Floor of a toy robot's right foot, which hides a drive. Datum: foot's middle on the ground; x inward, y rearward, z up; mm. 60,000 a year.

- Foot shell: 76 × 125 oval, wall 2.4, lower edge z 3.6. Bosses at z 16 take 2.6 screws at (19, −33), (−12, −43), (17, 37), (−13, 43).
- Toe strip: front 50.6 wide, from z 2.6; its end tabs, at y −41.5 behind the shell, stop at z 4.85 and need clamping.
- Drive wheel: 30 × 8 at (4, 18), axle z 15; its tyre grows to 30.8 when stretched on the hub.
- Gear case: underside z 5.7, x −26 to −1, y −31 to 29. Lugs, underside z 13.8, take 2.6 screws at (0.4, −18), (−24.7, 17). A rib of the shell, at (−1.8, 18), z 24.3, keeps the case down over the wheel's bearing.
- Front wheel: 14 × 6 at (4, −42), on a 2 × 12 pin at z 7; the shell presses the pin down.
- Motor wires: two of 1.2 pass (14.5, −15), z 14, clear of the wheels.
- Load: 28 N through both wheels.

The whole running gear is mounted on this piece before the shell goes on, so it works as a chassis. ABS, injection moulded and drawn up and down, gives all its posts in one shot.

The floor is 2.4 thick and starts at z 2.4, which hides all but a sliver of the wheels. A lip, 1.1 high, runs out under the shell's edge and covers the joint. Inside it, a 5 high rim leaves a gap in which the toe strip's tabs are caught between sole and shell, without screws.

Four wells carry the screw heads up to 2 mm below the shell's bosses, so 8 mm screws suffice. Three ribs and two posts hold the gear case level, and the shell's rib above it keeps the drive wheel's load from lifting it. The front wheel's pin drops into open slots in two saddles, and the shell closes them from above.

The drive wheel's slot is 9.6 × 25.5, with 0.8 at each side. A slotted rib pinches the motor's wires.

The model, in build123d:

```python
"""Right sole."""

import math
from functools import cache
from build123d import *

WALL = 2.4  # shells
SKIN = 1.6  # small covers, frames and gear cases
RIB = 1.3
DRAFT = 0.6
PLAY = 0.15
BOSS, PILOT, CLEAR, WELL, SEAT = 5.4, 2.1, 2.9, 5.4, 2  # round a 2.6 screw; SEAT lies under its head
CLIP, CLIP_SLOT, CLIP_PITCH = 8, (1.1, 4), 2.8  # a rib whose two slots pinch a pair of 1.2 wires
FOOT_X = 47.5
FOOT, SKIRT, SKIRT_DRAFT = (38, 62.3, 26.5, 2.05), (3.6, 12), 1.5  # half width, half length, dome height, fullness
TOE_HALF = 25.3
SOLE_Z, SOLE_LIP = 2.4, 1.1  # the sole's lip runs round under the skirt
SOLE_RIM, SOLE_JOINT = 5, 16
SOLE_TOP, TOE_BACK = SOLE_Z + WALL, WALL + 0.1 + RIB
SOLE_SCREWS = [(-19, -33), (12, -43), (-17, 37), (13, 43)]
TRACK = 87
AXLE_Y = 18
WHEEL_D = 30
WHEEL_WIDE = 8
WHEEL_SLOT = (9.6, 25.5)
SOLE_CLIP = (-14.5, -15, 17)  # it keeps the motor's wires off the wheels
ROLLER_Y = -42
ROLLER_D = 14
ROLLER_WIDE = 6
ROLLER_PIN = 12
SADDLE = (4.2, 5)
PIN = 2
CASE_HALF = 7.7
CASE_IN = 12
CASE_OUT = 5.3
AXLE_COLLAR = 0.8
CASE_LUGS, LUG = [(15, -36), (-CASE_OUT - SKIN - 3.2, -1)], (11, 2.4)  # they hold the case on the sole
WHEEL_X = CASE_IN + SKIN + AXLE_COLLAR + 0.2 + WHEEL_WIDE / 2
DRIVE_X = TRACK / 2 + WHEEL_X
DRIVE_U, WHEEL_U = DRIVE_X - FOOT_X, TRACK / 2 - FOOT_X  # the drive and the wheels, from the foot's middle
DRIVE_SCREWS = [(DRIVE_U - x, AXLE_Y + y) for x, y in CASE_LUGS]
SIDES = (1, -1)  # left, right
BEHIND = (0, 1, 0)
UP = (0, 0, 1)
DOWN = (0, 0, -1)


def lean(length, draft=DRAFT):
    return length * math.tan(math.radians(draft))


def pillar(at, way, length, d, draft=DRAFT):
    """A boss or a hole, d across at its start and widening by its draft."""
    place = Plane(at, z_dir=way)
    return Solid.make_cone(d / 2, d / 2 + lean(length, draft), length, place) if draft else Solid.make_cylinder(d / 2, length, place)


def web(at, way, length, wide, high, draft=DRAFT):
    """A rib or a slot, wide (along x) by high at its start and growing by its draft."""
    more = lean(length, draft)
    place = Plane(at, x_dir=(1, 0, 0), z_dir=Vector(1, 0, 0).cross(Vector(way)))
    return Solid.make_wedge(wide, length, high, -more, -more, wide + more, high + more, Plane((-wide / 2, 0, -high / 2))).moved(place.location)


def seat(at, way, deep, d, draft=0):
    """The hole for a pin or a shaft, with its lead-in."""
    return [pillar(at, way, deep, d, draft), pillar(Vector(at) - Vector(way) * 0.2, way, 0.7, d + 0.9, -40)]


def pilot(at, way, deep, d=PILOT):
    """The hole for a thread-forming screw."""
    return seat(at, way, deep, d, -DRAFT * (deep > 3 * d))


def wire_clip(at, way, length):
    """A rib with two slots in its end, which pinch a pair of wires."""
    slots = [web(Vector(at) + Vector(way) * CLIP_SLOT[1] + (s * CLIP_PITCH / 2, 0, 0), -Vector(way), 2 * CLIP_SLOT[1], CLIP_SLOT[0], 4, 1) for s in SIDES]
    return web(at, way, length, CLIP, RIB).cut(*slots)


def toe_block(half, z0, z1):
    return web((0, -FOOT[1] + 5, z0), UP, z1 - z0, 2 * half, 50, -1)


def sole_ring(inset, z):
    half = FOOT[0] - inset + lean(SKIRT[1] - z, SKIRT_DRAFT)
    return Wire([Edge.make_ellipse(half * (FOOT[1] - inset) / (FOOT[0] - inset), half, Plane((0, 0, z), x_dir=BEHIND))])


def sole_wells(grow=0):
    return [pillar((x, y, SOLE_JOINT - SEAT + grow), DOWN, SOLE_JOINT, WELL + 2 * grow, 1) for x, y in SOLE_SCREWS]


@cache
def make_left_sole():
    rim_top, lug_z = SOLE_TOP + SOLE_RIM, (WHEEL_D - LUG[1]) / 2
    with BuildPart() as sole:
        add(Solid.make_loft([sole_ring(0.1, z) for z in (SOLE_Z, SOLE_Z + SOLE_LIP)], ruled=True))
        add(toe_block(TOE_HALF + PLAY, SOLE_Z, SOLE_TOP), mode=Mode.SUBTRACT)
        add(Solid.make_loft([sole_ring(WALL + PLAY, z) for z in (SOLE_Z, SOLE_TOP)], ruled=True))
        add(Solid.make_loft([sole_ring(TOE_BACK + 0.1, z) for z in (SOLE_TOP, rim_top)], ruled=True))
        add(Solid.make_loft([sole_ring(TOE_BACK + 0.1 + RIB + more, z) for z, more in ((SOLE_TOP, 0.3), (rim_top, 0))], ruled=True), mode=Mode.SUBTRACT)
        add([pillar((x, y, SOLE_JOINT), DOWN, SOLE_JOINT - SOLE_TOP, WELL + 2 * RIB, 1) for x, y in SOLE_SCREWS])
        add([pillar((x, y, lug_z), DOWN, lug_z - SOLE_TOP, BOSS) for x, y in DRIVE_SCREWS])
        add([web((DRIVE_U - 2, AXLE_Y + y, SOLE_TOP), UP, WHEEL_D / 2 - CASE_HALF - SKIN - 0.05 - SOLE_TOP, 16, RIB, 0) for y in (-40, -20, 5)])  # the gear case lies on these
        add(wire_clip(SOLE_CLIP, DOWN, SOLE_CLIP[2] - SOLE_TOP))
        for s in SIDES:
            add(web((WHEEL_U + s * (ROLLER_WIDE / 2 + 0.3 + SADDLE[0] / 2), ROLLER_Y, SOLE_TOP), UP, (ROLLER_D + PIN) / 2 - 0.1 - SOLE_TOP, *SADDLE, -1))
        with BuildSketch(Plane.YZ.offset(WHEEL_U)):
            with Locations((ROLLER_Y, ROLLER_D / 2 + 2)):
                SlotCenterToCenter(4, PIN + 0.06, rotation=90)
        extrude(amount=ROLLER_PIN / 2 + PLAY, both=True, mode=Mode.SUBTRACT)
        add([hole for x, y in DRIVE_SCREWS for hole in pilot((x, y, lug_z), DOWN, lug_z - SOLE_TOP)], mode=Mode.SUBTRACT)
        add(sole_wells(), mode=Mode.SUBTRACT)
        with BuildSketch():
            with Locations(*SOLE_SCREWS):
                Circle(CLEAR / 2)
            with Locations((WHEEL_U, AXLE_Y)):
                RectangleRounded(*WHEEL_SLOT, 1)
            with Locations((WHEEL_U, ROLLER_Y)):
                Rectangle(ROLLER_WIDE + 0.6, ROLLER_D + 1)
        extrude(amount=SOLE_JOINT, mode=Mode.SUBTRACT)
    return sole.part


with BuildPart() as sole:
    add(make_left_sole())
    mirror(about=Plane.YZ, mode=Mode.REPLACE)

result = sole.part
```
